Dust and water jets must stay off an encoder at the back of a servo motor, IP65, close to a frame that may reach 109 °C. The cover's seat is the datum: a 52.5 mm spigot, 3.5 mm high, rises from it with a 1.5 mm O-ring in a groove 50.4 mm across, M3 threads lie at (16, 26.3) and its quarter turns, and 6 mm wide screw heads at (-16.5, 26.3) and its quarter turns stand 2.2 mm up. The encoder is 51.2 mm wide up to 16 mm and 48 mm up to 18.1 mm; its wires reach 19 mm within a radius of 18 mm. A 7 mm lead with a rubber bush of 9.5 mm leaves at the top, leaning 25 degrees forward, under a clamp 21.2 mm wide with two 2.2 mm tapping screws 15 mm apart. The clamp presses the bush's flange, 12.4 by 14.3 mm, from 1.5 to 1.2 mm and squeezes its neck to 9 mm. Room is 25 mm deep and 60 mm square, and 42 mm from the axis at the outlet; 20,000 a year.

With a hollow shape, an angled outlet and no great load, this is a moulding. PBT-GF30 keeps its shape when warm, and its V0 grade suits an electrical housing.

The cover is 22.5 mm deep with a 2.5 mm roof, which leaves 1 mm over the wires. Its bore squeezes the O-ring from 1.5 to 1.2 mm. Notches 4 mm deep at the rim clear the neighbouring screw heads, and the lobes behind them are cored so that they don't form thick lumps.

A hood 21.4 mm wide carries the lead. Its face slopes by 25 degrees, so the lead leaves square to it and the clamp lies flat. The 9 mm lead hole and the two screw pilots are square to that face too. They are drilled after moulding, which saves slides in the tool. The hollow behind the lead opens through the face, 10 mm wide and 12 mm long, so the hole, though 0.5 mm smaller than the bush, grips it only part of the way round. The seal is the bush's flange, which laps 1 mm over the opening's edge on every side under the clamp; the clamp's own hole squeezes the neck onto the lead.

The model, in build123d:

```python
"""Encoder cover. Moulding; z = 0 is its rim."""

import math
from build123d import *

SIDE = 60
RECESS = 19  # from the middle to the walls of the corner recesses, which clear the mounting screws
RECESS_R = 7
EDGE_R = 1.5
BODY_LENGTH = 98.5
LEAD_IN = 0.4
CORE_DRAFT = 3
DRAFT = 1  # mouldings
M3_CLEAR = 3.4
HEAD_ROOM = 6.6
TIE_X, TIE_Y = -16.5, 26.3  # one tie screw; the others follow at quarter turns
COVER_SCREW_X = 16
FRAME_AT = 7.5
FRAME_LENGTH = 64
BRACKET_AT = FRAME_AT + FRAME_LENGTH
BRACKET_T = 4.5
COVER_SPIGOT_D = 52.5
COVER_GLAND_WIDTH = 2
COVER_AT = BRACKET_AT + BRACKET_T
COVER_SIDE, COVER_RECESS, COVER_RECESS_R, COVER_EDGE_R = 59.7, 19, 7.8, 2.2
COVER_DRAFT = 0.55
COVER_RIM, COVER_RIM_R = 20.2, 1.2
COVER_DEPTH = BODY_LENGTH - COVER_AT
DOME_FLAT_R, DOME_R, DOME_START = 17.5, 27.5, 3
COVER_WALL, COVER_PLAY = 2.5, 0.3
COVER_SEAT, SPOT_FACE = 19.3, 6.8  # under the screws' washers
NOTCH_DEPTH = 4  # over the heads of the bracket's screws
TAB_LOW, TAB_LENGTH = 20.8, 4.8  # pad beside each notch; it lies inside the body's section and adds nothing
LOBE_CORE, LOBE_CORE_X, LOBE_CORE_Y = 3.6, -15.6, 26
HOOD_WIDTH, HOOD_FOOT, HOOD_SLOPE = 21.4, 30.3, 25
HOOD_BACK, HOOD_BACK_SLOPE = 34.6, 29
HOOD_R = 0.6
HOOD_ROOM, HOOD_ROOM_FLOOR = 9.6, 31.8  # hollow behind the lead
HOOD_CORE, HOOD_CORE_Y = 2.8, 28  # cored from the rim, under the clamp screws
LEAD_ON_SLOPE = 9.3  # from the hood's foot to the lead and the clamp screws
CLAMP_SCREW_X = 7.5
CLAMP_PILOT = 1.75
CLAMP_PILOT_DEPTH = 6.4
LEAD_HOLE = 9
LEAD_HOLE_DEPTH = 13
QUARTERS = (0, 90, 180, 270)
ON_FLOOR = (Align.CENTER, Align.CENTER, Align.MIN)
HANGING = (Align.CENTER, Align.CENTER, Align.MAX)


def tan(degrees):
    return math.tan(math.radians(degrees))


def polar(radius, degrees):
    return radius * math.cos(math.radians(degrees)), radius * math.sin(math.radians(degrees))


def turned(x, y, degrees):
    c, s = polar(1, degrees)
    return x * c - y * s, x * s + y * c


COVER_HOLES = [turned(COVER_SCREW_X, TIE_Y, a) for a in QUARTERS]
HOOD_FACE = Plane((0, HOOD_FOOT, 0), x_dir=(-1, 0, 0), z_dir=(0, *polar(1, -HOOD_SLOPE)))  # its y runs up the slope
HOOD_BACK_FACE = Plane((0, HOOD_BACK, COVER_DEPTH), x_dir=(-1, 0, 0), z_dir=(0, *polar(1, HOOD_BACK_SLOPE)))


def body_section(side=SIDE, recess=RECESS, recess_r=RECESS_R, edge_r=EDGE_R):
    """A square with a rounded recess at each corner."""
    with BuildSketch() as section:
        Rectangle(side, side)
        with GridLocations(side + 2 * recess, side + 2 * recess, 2, 2):
            RectangleRounded(side, side, recess_r, mode=Mode.SUBTRACT)
        fillet([v for v in section.vertices() if math.isclose(max(abs(v.X), abs(v.Y)), side / 2)], edge_r)
    return section.sketch


def screw_corners():
    """Room for the heads of the bracket's screws, open to side and recess."""
    with BuildSketch() as corners:
        with PolarLocations(0, 4):
            with Locations((TIE_X - HEAD_ROOM / 2, TIE_Y + HEAD_ROOM / 2)):
                RectangleRounded(2 * HEAD_ROOM, 2 * HEAD_ROOM, HEAD_ROOM / 2)
    return corners.sketch


def hood():
    """The raised outlet on the encoder cover, with a sloping face for the clamp."""
    with BuildPart() as block:
        with BuildSketch():
            with Locations((0, DOME_FLAT_R / 2)):
                Rectangle(HOOD_WIDTH, SIDE, align=(Align.CENTER, Align.MIN))
        extrude(amount=COVER_DEPTH, taper=COVER_DRAFT)
        split(bisect_by=HOOD_BACK_FACE, keep=Keep.BOTTOM)
        back = block.faces().sort_by(Axis.Z)[-1].edges() + block.faces().filter_by(HOOD_BACK_FACE)[0].edges()
        fillet([e for e in back if DOME_FLAT_R < e.center().Y and e.center().Z > 1], HOOD_R)
        split(bisect_by=HOOD_FACE, keep=Keep.BOTTOM)
    return block.part


def cover_room():
    """The inside of the encoder cover: it slips over the bracket's spigot and O-ring."""
    bore, roof = (COVER_SPIGOT_D + COVER_PLAY) / 2, COVER_DEPTH - COVER_WALL
    mouth, height = bore + COVER_GLAND_WIDTH / 2 * tan(DRAFT), COVER_RIM - COVER_WALL + 0.5
    eaves = (mouth - (height - LEAD_IN) * tan(DRAFT), height)
    with BuildPart() as room:
        with BuildSketch(Plane.XZ) as section:
            with BuildLine():
                Polyline(eaves, (mouth, LEAD_IN), (mouth + LEAD_IN, 0), (0, 0), (0, roof), (DOME_FLAT_R, roof))
                TangentArc((DOME_FLAT_R, roof), eaves, tangent=polar(1, -DOME_START))
            make_face()
            fillet(section.vertices().sort_by_distance((*eaves, 0))[0], COVER_RIM_R)
        revolve(axis=Axis.Z)
    return room.part


def hood_room():
    """The hollow in the hood, which opens under the clamp."""
    with BuildPart() as room:
        with BuildSketch(Plane.XY.offset(COVER_DEPTH - COVER_WALL)):
            with Locations((0, HOOD_ROOM_FLOOR)):
                RectangleRounded(HOOD_ROOM, COVER_DEPTH, HOOD_R, align=(Align.CENTER, Align.MIN))
        extrude(amount=COVER_DEPTH - COVER_WALL, dir=(0, 0, -1), taper=-DRAFT)
        split(bisect_by=HOOD_BACK_FACE.offset(-COVER_WALL), keep=Keep.BOTTOM)
    return room.part


def cover_notches():
    """Room for the heads of the bracket's screws at the cover's rim."""
    with BuildPart() as notches:
        extrude(Pos(0, 0, NOTCH_DEPTH) * screw_corners(), NOTCH_DEPTH, dir=(0, 0, -1), taper=-CORE_DRAFT)
    return notches.part


drilled = True

with BuildPart() as cover:
    extrude(body_section(COVER_SIDE, COVER_RECESS, COVER_RECESS_R, COVER_EDGE_R), COVER_RIM, taper=COVER_DRAFT)
    fillet(cover.faces().sort_by(Axis.Z)[-1].edges(), COVER_RIM_R)
    with BuildSketch(Plane.XZ):
        with BuildLine():
            Polyline((DOME_R, COVER_RIM), (0, COVER_RIM), (0, COVER_DEPTH), (DOME_FLAT_R, COVER_DEPTH))
            TangentArc((DOME_FLAT_R, COVER_DEPTH), (DOME_R, COVER_RIM), tangent=polar(1, -DOME_START))
        make_face()
    revolve(axis=Axis.Z)
    add(hood())
    with BuildSketch():  # the pads, which the body already covers
        with PolarLocations(0, 4):
            with Locations((TIE_X, TAB_LOW)):
                Rectangle(HEAD_ROOM, TIE_Y - HEAD_ROOM / 3 - TAB_LOW, align=(Align.MAX, Align.MIN))
        add(body_section(), mode=Mode.INTERSECT)
    extrude(amount=TAB_LENGTH, taper=DRAFT)
    add(cover_notches(), mode=Mode.SUBTRACT)
    with BuildSketch(Plane.XY.offset(NOTCH_DEPTH)):  # cored lobes behind the notches
        with PolarLocations(0, 4):
            with Locations((LOBE_CORE_X, LOBE_CORE_Y)):
                Circle(LOBE_CORE / 2)
    extrude(amount=COVER_RIM - COVER_WALL - NOTCH_DEPTH, taper=DRAFT, mode=Mode.SUBTRACT)
    with BuildSketch():
        with Locations((-CLAMP_SCREW_X, HOOD_CORE_Y), (CLAMP_SCREW_X, HOOD_CORE_Y)):
            Circle(HOOD_CORE / 2)
    extrude(amount=COVER_DEPTH - COVER_WALL, taper=COVER_DRAFT, mode=Mode.SUBTRACT)
    add([cover_room(), hood_room()], mode=Mode.SUBTRACT)
    with Locations(*[(x, y, COVER_SEAT) for x, y in COVER_HOLES]):
        Cylinder(SPOT_FACE / 2, COVER_WALL, align=ON_FLOOR, mode=Mode.SUBTRACT)
        Cone(M3_CLEAR / 2 + COVER_SEAT * tan(COVER_DRAFT), M3_CLEAR / 2, COVER_SEAT, align=HANGING, mode=Mode.SUBTRACT)
    if drilled:
        with Locations(HOOD_FACE.location * Pos(0, LEAD_ON_SLOPE)):
            Cylinder(LEAD_HOLE / 2, LEAD_HOLE_DEPTH, align=HANGING, mode=Mode.SUBTRACT)
            with GridLocations(2 * CLAMP_SCREW_X, 0, 2, 1):
                Cylinder(CLAMP_PILOT / 2, CLAMP_PILOT_DEPTH, align=HANGING, mode=Mode.SUBTRACT)

result = cover.part
```
